This plate slides across a 50 mm pipe bore, cuts settled solids and closes the flow. Datum: bore axis, gate shut.

- It slides 64 up through a guide window of 78.5 × 6.5 and soft packing.
- On the outlet side it seals on a rubber nose, 59 in mean diameter, standing 1.2 proud of its face. Metal land outside the rubber takes the pressure load.
- On the inlet side two fixed wedges, 20 to each side of centre, stop it and push it onto the rubber. Their faces lie at 30° to the plate, on a cone whose axis is 12 above the datum.
- Room for the lower end: R40.
- A stem fork with a 6.3 slot grips it by an 8 mm pin, 157.5 up; the slot's floor is 12.3 above the pin.
- Loads: 10 bar; 7.6 kN through the pin.
- Sewage, 2,000 a year.

Stock 304 plate, 6 thick and 78 wide, fits the window with 0.25 a side. The pin bears on it at 7,600 / (8 × 6) = 158 MPa, below the yield of about 205. Pressure bends it little: as a disc held on a 70 circle it sees 1.24 × (35/6)² = 42 MPa.

The outline is laser cut, with a round end of R39. The inlet side carries a 30° bevel, 3.3 deep, to match the wedges. The outlet side has a ramp 2.2 deep, more than the 1.2 by which the rubber stands proud, so the tip climbs the nose and does not shear it. An edge of 0.5 is left between them to cut.

The long edges are rounded to R1.5 and the faces polished, because packing and rubber rub on them. The pin hole is drilled to 8.1, 12 from the top edge, which leaves 0.3 to the fork's floor.

The model, in CadQuery:

```python
"""Gate, lying flat: x runs up from the bore axis, and z toward the inlet."""

from math import radians, tan
import cadquery as cq

GATE_W, GATE_T, GATE_TOP, GATE_CORNER, GATE_EDGE = 78, 6, 169.5, 13, 1.5
BEVEL_ANGLE, BEVEL_DEPTH, BEVEL_R = 30, 3.3, 51  # on the inlet side
RAMP_DEPTH, RAMP_R = 2.2, 42  # a lesser bevel on the seat side, which rides onto the rubber
FORK_DEPTH = 24
FORK_HOLE = 8.1


def bevel_cut(r, depth):
    """What a bevel of radius r, so deep at the tip, takes from the upper face of the gate, whose middle is z = 0."""
    slope = tan(radians(BEVEL_ANGLE))
    edge = GATE_T / 2 - depth
    return (
        cq.Workplane("YZ", origin=(r - GATE_W / 2, 0, 0))
        .polyline([(r + 2, edge - 2 * slope), (r + 2, edge + 12 * slope), (r - 12, edge + 12 * slope)])
        .close()
        .revolve(180, (0, 0, 0), (0, 1, 0))
    )


gate = (
    cq.Workplane("XY", origin=(0, 0, -GATE_T / 2))
    .moveTo(0, -GATE_W / 2)
    .lineTo(GATE_TOP, -GATE_W / 2)
    .lineTo(GATE_TOP, GATE_W / 2)
    .lineTo(0, GATE_W / 2)
    .threePointArc((-GATE_W / 2, 0), (0, -GATE_W / 2))
    .close()
    .extrude(GATE_T)
    .edges("|Z and >X")
    .fillet(GATE_CORNER)
    .faces("|Z")
    .edges()
    .fillet(GATE_EDGE)
)
gate = gate.cut(bevel_cut(BEVEL_R, BEVEL_DEPTH))
gate = gate.cut(bevel_cut(RAMP_R, RAMP_DEPTH).rotate((0, 0, 0), (1, 0, 0), 180))
gate = gate.cut(
    cq.Workplane("XY")
    .moveTo(GATE_TOP - FORK_DEPTH / 2, 0)
    .circle(FORK_HOLE / 2)
    .extrude(GATE_T, both=True)
)

result = gate
```
